- Needed: 4,800 a year, sixteen in each tracked sprayer.
- The part fills the gap between a road wheel's axle and the side plate that holds it, and keeps the wheel from wandering sideways.
- Measured from the wheel's mid-plane, the axle's shoulder is at 56.2 mm and the mild steel plate's inner face at 62 mm.
- The shoulder's flat face is 19 mm across. An M14 thread runs on from it through the plate.
- The plate has an open slot there, 14.5 mm wide.
- The wheel's bearing ends at 56 mm. Its standing inner ring is 20 mm inside and 28.6 mm outside; everything beyond that turns.
- A nut outside the plate clamps the stack with 29 kN.
- Wet and muddy.

The length follows from the gap: 62 − 56.2 = 5.8 mm. The outside diameter is the real choice. It must overlap the bearing's inner ring to stop the wheel, yet touch nothing that turns. At 28 mm it stays inside the ring's 28.6.

That diameter also spreads the clamp load beside the open slot. About 340 mm² of plate remains under the collar, so 29 kN presses on it with 85 MPa, which mild steel bears.

The bore is 14.5 mm, an easy fit over the M14 thread. C45 suits the narrow shoulder face, where the pressure reaches about 240 MPa. At 4,800 a year a plain ring drilled and parted off bright bar is the quickest form, and both faces are alike, so it fits either way round.

The part in CadQuery (millimetres):

```python
"""Axle collar, drawn from its face on the axle's shoulder, 56.2 from the wheel's mid-plane, with z toward the plate."""

import cadquery as cq

HUB_L = 112
SLEEVE_PLAY = 0.2
AXLE_SHOULDER, AXLE_COLLAR = HUB_L / 2 + SLEEVE_PLAY, (14.5, 28)  # bore and outside; the nuts clamp plate, collar and shoulder, and leave the bearings free
PLATE_SPAN = 124


def make_ring(bore, outside, height):
    return cq.Workplane("XY").circle(outside / 2).circle(bore / 2).extrude(height)


result = make_ring(*AXLE_COLLAR, PLATE_SPAN / 2 - AXLE_SHOULDER)
```
